Users of a benchtop pipetting robot look at and wipe its deck every day, with 70% ethanol. It carries six nests for well plates. Positions are x/y in mm from the middle of the machine's front edge.

- Underneath, a flat plate supports it everywhere. That plate has M4 threads at -195/45, -195/270, 217/45 and 217/270.
- Nests, each 134 x 90, are centred at x 0 and 138, y 51, 141.5 and 232. Each has two M3 screws, 45 to the left and right of its centre, which reach 4.5 below its underside.
- A waste tube, 60 x 80 with 4 mm corners, rises at -133/113.
- Two M5 sensors rise at -188/14 and -172/14.
- Posts begin at y 296; the sides are free to x ±235.

When tips are pressed on, a nest is pushed down with 120 N. Build 100 a year.

Because the plate below supports it everywhere, the deck does not bend under 120 N. Its thickness follows from the nest screws: they reach 4.5 mm down, one and a half diameters of M3. At 5 mm the threads use all of that, and the screw tips stay 0.5 mm clear of the plate below.

The outline is 458 x 290 mm with 3 mm corners, 6 mm inside the machine's sides and 1 mm short of the posts. I mill it from aluminium 6061-T6 plate, which will not rust where the coating gets scratched, and powder coat it white.

Four countersunk M4 screws hold it. They stand outside the nests, so the deck comes off with its nests in place, and their flush heads do not catch the cloth. The waste opening leaves 0.3 mm around the tube. The sensors pass through 6.6 mm holes without touching.

The model, in CadQuery:

```python
"""Deck."""

import cadquery as cq

CLEAR = {2.5: 2.9, 3: 3.4, 4: 4.5, 5: 5.5, 6: 6.6}  # ISO 273 clearance holes


def grid(firsts, seconds):
    return [(a, b) for a in firsts for b in seconds]


def about(middle, width):
    return middle - width / 2, middle + width / 2


def row(middle, pitch, count):
    return [middle + pitch * (k - (count - 1) / 2) for k in range(count)]


DEPTH = 388
THIN = 1.5
PLATE_Z = 114
DECK_Z = 119
WASTE = (-133, 113)
COLLAR = (60, 80)
REED = (-180, 14)
REEDS = grid(about(REED[0], 16), [REED[1]])  # the two M5 sensors
NESTS = grid((0, 138), row(141.5, 90.5, 3))
NEST_SCREWS = grid((-45, 45), [0])
DECK_SCREWS = grid((-195, 217), (45, 270))
POST_Y = (296, DEPTH - THIN)


def moved(spots, *middles):
    return [(m[0] + a, m[1] + b) for m in middles for a, b in spots]


def sink(body, spots, d):
    """Countersinks for ISO 10642 heads."""
    top = body.faces(">Z").workplane(origin=(0, 0, 0))
    return top.pushPoints(spots).cskHole(CLEAR[d], 2 * 1.12 * d, 90)


def drill(body, spots, d):
    return body.faces(">Z").workplane(origin=(0, 0, 0)).pushPoints(spots).hole(d)


deck = (
    cq.Workplane("XY", origin=(-229, 5, PLATE_Z))
    .box(2 * 229, POST_Y[0] - 1 - 5, DECK_Z - PLATE_Z, centered=False)
    .edges("|Z")
    .fillet(3)
)
opening = (
    cq.Workplane("XY", origin=(*WASTE, PLATE_Z))
    .rect(COLLAR[0] + 0.6, COLLAR[1] + 0.6)
    .extrude(DECK_Z - PLATE_Z)
    .edges("|Z")
    .fillet(4)
)
deck = deck.cut(opening)
deck = sink(deck, DECK_SCREWS, 4)
deck = drill(deck, moved(NEST_SCREWS, *NESTS), 3)
deck = drill(deck, REEDS, CLEAR[6])

result = deck
```
